Please design the rotor hub for a small quadcopter. It sits on the drive shaft and carries two blades that swing freely, so that they fold for transport and give way when they hit something.

Heights in mm from the top of the shaft's bearing tube:

- Shaft: 1.5 diameter up to a shoulder at 0.45, then a knurled end of 1.2 up to 3.05.
- The tube's top lies in a well 5.1 wide; the pod around it reaches 2.4.
- Blades: root 2.3 thick, mid-plane at 6.05, hole 3.2, eye radius 3.4. The pivots are 6.6 either side of the shaft.
- A cap closes the rotor: underside at 7.3, pockets 3.1 wide and 0.5 deep over the pivots, and a central seat at 6.6 for one 1.4 mm screw that reaches down to 3.6.

At 8,100 rpm each blade pulls outward with about 10 N; the drive torque is up to 4.7 N mm. Four per drone, 800,000 a year. Customers will change blades themselves.

Moulding the pivots in one piece with the hub leaves the customer only one screw and no loose pins. Acetal suits it: it is slippery for the blades and springy enough to grip a knurl.

The plate is 19.8 x 7 mm and 1.3 mm thick, with its underside 1.1 mm above the pod. Two 3 mm pins rise 2.9 mm from it and end in the cap's pockets, so they are held at both ends. Even without the cap, 10 N at 1.25 mm would bend a pin with only about 5 MPa.

The neck is 4.4 mm across and reaches down into the 5.1 mm well, to 0.15 mm above the tube. Its bore of 1.14 mm grips the knurl, and a funnel 0.3 mm deep stops on the shaft's shoulder, so pressing sets the height. Above the plate the same diameter rises to the cap's seat. The screw's pilot meets the shaft's bore, and the screw ends 0.55 mm above the shaft.

The model, in build123d:

```python
"""Hub. The top of the bearing tube, from which the brief counts its heights, lies at z = 14.4 (TUBE_FLOOR)."""

import math
from build123d import *

WALL = 1.0
RIB_DRAFT = 0.6
PLAY = 0.1
PILOT_D = 1.1
PILOT_DEPTH = 3.8
MOTOR_Z = 5.9
CROWN_ROOT = 1.85
CROWN_WEB = 0.9
THRUST_RING = 0.2
TUBE_FLOOR = 14.4
TUBE_BOTTOM = MOTOR_Z + CROWN_ROOT + CROWN_WEB + THRUST_RING
SHAFT_D = 1.5
SHAFT_END_D = 1.2
SHAFT_END = 2.6
SHAFT_GRIP = 0.06
END_FLOAT, SHAFT_LEAD, OIL_FILM = 0.15, 0.3, 0.02
CROWN_TOP, HUB_BOTTOM = TUBE_BOTTOM - OIL_FILM, TUBE_FLOOR + END_FLOAT
JOURNAL = (CROWN_TOP - SHAFT_LEAD, HUB_BOTTOM + SHAFT_LEAD)  # the shoulders that gear and hub are pressed up to
SHAFT_TOP = JOURNAL[1] + SHAFT_END
HUB_L, HUB_W, HUB_CORNER, HUB_NECK = 19.8, 7, 3.2, 4.4
HUB_PLATE, CAP_PLATE = (17.9, 19.2), (21.7, 23.2)
PIN_X, PIN_D, PIN_SINK = 6.6, 3, 0.5
CAP_SEAT = 22.0
LOW = (Align.CENTER, Align.CENTER, Align.MIN)


def tan(degrees):
    return math.tan(math.radians(degrees))


def boss(at, d, z0, z1, draft=RIB_DRAFT):
    """A round boss or core pin that is d across at z0 and narrows toward z1; a negative draft widens it."""
    plane, length = Plane((*at, z0), z_dir=(0, 0, z1 - z0)), abs(z1 - z0)
    return Solid.make_cone(d / 2, d / 2 - length * tan(draft), length, plane) if draft else Solid.make_cylinder(d / 2, length, plane)


def pilot(at, face, way):
    return boss(at, PILOT_D, face, face + way * PILOT_DEPTH, 0)


def shaft_seat(face, way, depth):
    """The bore for one end of the rotor shaft, behind a funnel whose floor takes the shoulder."""
    funnel = boss((0, 0), SHAFT_D + PLAY, face + way * SHAFT_LEAD, face, -25)
    return funnel.fuse(boss((0, 0), SHAFT_END_D - SHAFT_GRIP, face, face + way * depth, 0))


with BuildPart() as hub:
    with BuildSketch(Plane.XY.offset(HUB_PLATE[0])):
        RectangleRounded(HUB_L, HUB_W, HUB_CORNER)
    extrude(amount=HUB_PLATE[1] - HUB_PLATE[0])
    add([boss((0, 0), HUB_NECK, HUB_PLATE[0], HUB_BOTTOM), boss((0, 0), HUB_NECK, HUB_PLATE[1], CAP_SEAT - WALL)])
    with Locations((-PIN_X, 0, HUB_PLATE[1]), (PIN_X, 0, HUB_PLATE[1])):
        Cylinder(PIN_D / 2, CAP_PLATE[0] + PIN_SINK - PLAY - HUB_PLATE[1], align=LOW)
    chamfer(hub.edges().group_by(Axis.Z)[-1], 0.2)
    add([pilot((0, 0), CAP_SEAT - WALL, -1), shaft_seat(HUB_BOTTOM, 1, SHAFT_TOP + PLAY - HUB_BOTTOM)], mode=Mode.SUBTRACT)

result = hub.part
```
